- Rail along the bottom of a survey boat's centre hull, one on each side of the keel. Two trays are screwed down on the pair: one with a 22 kg battery, one with electronics.
- The tray screws are 4.2 mm, on lines 160 mm from the keel, in pairs 300 and 500 mm apart.
- The battery must be movable fore and aft to trim the boat.
- Tray undersides are 245 mm above the ground datum.
- Hull's inner face under the rail: it rises outward at 20.6 degrees and is 204 mm above the datum, 160 mm from the keel. 3 mm of adhesive goes between.
- Clear length between end bulkheads: 1760 mm. A middle bulkhead crosses 40 mm aft of the rail's middle, with notches for a rail 30 mm wide.
- Water caught outboard must get to the keel.
- Damp, salt bilge.
- 40 a year.

The hull carries the rail along its whole length, so bending doesn't matter; holding screws does. Spruce takes tapping screws anywhere, is light and bonds well. I saw it to a 30 mm wide section, 1756 mm long, drill it, and varnish all but the underside, where the adhesive needs bare wood. At the full 1760 mm between the end bulkheads it would have no clearance for sawing and fitting, so it stops 2 mm short of each.

Its underside is cut to the hull's slope, 43.5 mm deep inboard and 32.3 mm outboard, so the top is level and the adhesive bed stays an even 3 mm.

Sixteen pilot holes, 2.5 mm and 20 mm deep, stand 100 mm apart. Both tray patterns are multiples of that, so the battery can move in 100 mm steps without new holes. The core of a 4.2 mm tapping screw is 3.1 mm, so a 3.2 mm hole would be too wide for a firm hold in spruce; at 2.5 mm the core itself is gripped too.

Four 10 mm cross holes let trapped water run inboard: two near the ends, and two 70 mm either side of the middle, so that each bay has its own. At the outboard face their lower edge is 5.5 mm above the hull, and water of that depth would stay behind. So once the bulkheads are in, I fill the space along that side with a fillet of adhesive, level with the holes' lower edge. It carries no load and can lie on the varnish. All holes are symmetric about the middle. The same piece, turned end for end, therefore serves port and starboard.

The model, in CadQuery:

```python
"""Stringer, as it lies to port. The origin is the middle of its top, 245 mm above the ground datum and 160 mm from the keel; x points outboard and y aft."""

import math
import cadquery as cq

KEEL_Z, CHINE_Z = 160, 235  # of the centre hull
HULL_WALL = 6
BOND = 3  # bed of polyurethane adhesive under what is bonded inside the shells
GARBOARD, CHINE = (60, KEEL_Z), (260, CHINE_Z)  # (x, z) from the keel and the ground datum, constant along the stringer
BULKHEAD_Y, PLY = (-446, 480, 1320), 6  # forward faces
STRINGER_X, STRINGER_W, STRINGER_TOP = 160, 30, 245
STRINGER_GAP = 2  # at each end, for sawing and fitting
STRINGER_L = BULKHEAD_Y[2] - BULKHEAD_Y[0] - PLY - 2 * STRINGER_GAP
STRINGER_HOLES = [100 * k - 750 for k in range(16)]  # the battery's tray moves along them to set the trim
STRINGER_DRAINS, DRAIN_D = [(y, -25) for y in (-850, -70, 70, 850)], 10  # on each side of each bulkhead the water runs inboard, over a fillet of adhesive
PILOT_D, PILOT_DEPTH = 2.5, 20  # for 4.2 tapping screws in spruce


def deadrise(bond):
    """The two corners (x, z) under a stringer, from the middle of its top, that far above the hull."""
    (x0, z0), (x1, z1) = GARBOARD, CHINE
    slope = (z1 - z0) / (x1 - x0)
    rise = (HULL_WALL + bond) * math.hypot(1, slope)
    return [(x, round(z0 + rise + slope * (STRINGER_X + x - x0) - STRINGER_TOP, 1)) for x in (-STRINGER_W / 2, STRINGER_W / 2)]


STRINGER_SECTION = [*deadrise(BOND), (STRINGER_W / 2, 0), (-STRINGER_W / 2, 0)]

stringer = (
    cq.Workplane("XZ")
    .polyline(STRINGER_SECTION)
    .close()
    .extrude(STRINGER_L / 2, both=True)
    .copyWorkplane(cq.Workplane("XY"))
    .pushPoints([(0, y) for y in STRINGER_HOLES])
    .hole(PILOT_D, PILOT_DEPTH)
    .copyWorkplane(cq.Workplane("YZ", origin=(STRINGER_W / 2, 0, 0)))
    .pushPoints(STRINGER_DRAINS)
    .hole(DRAIN_D)
)

result = stringer
```
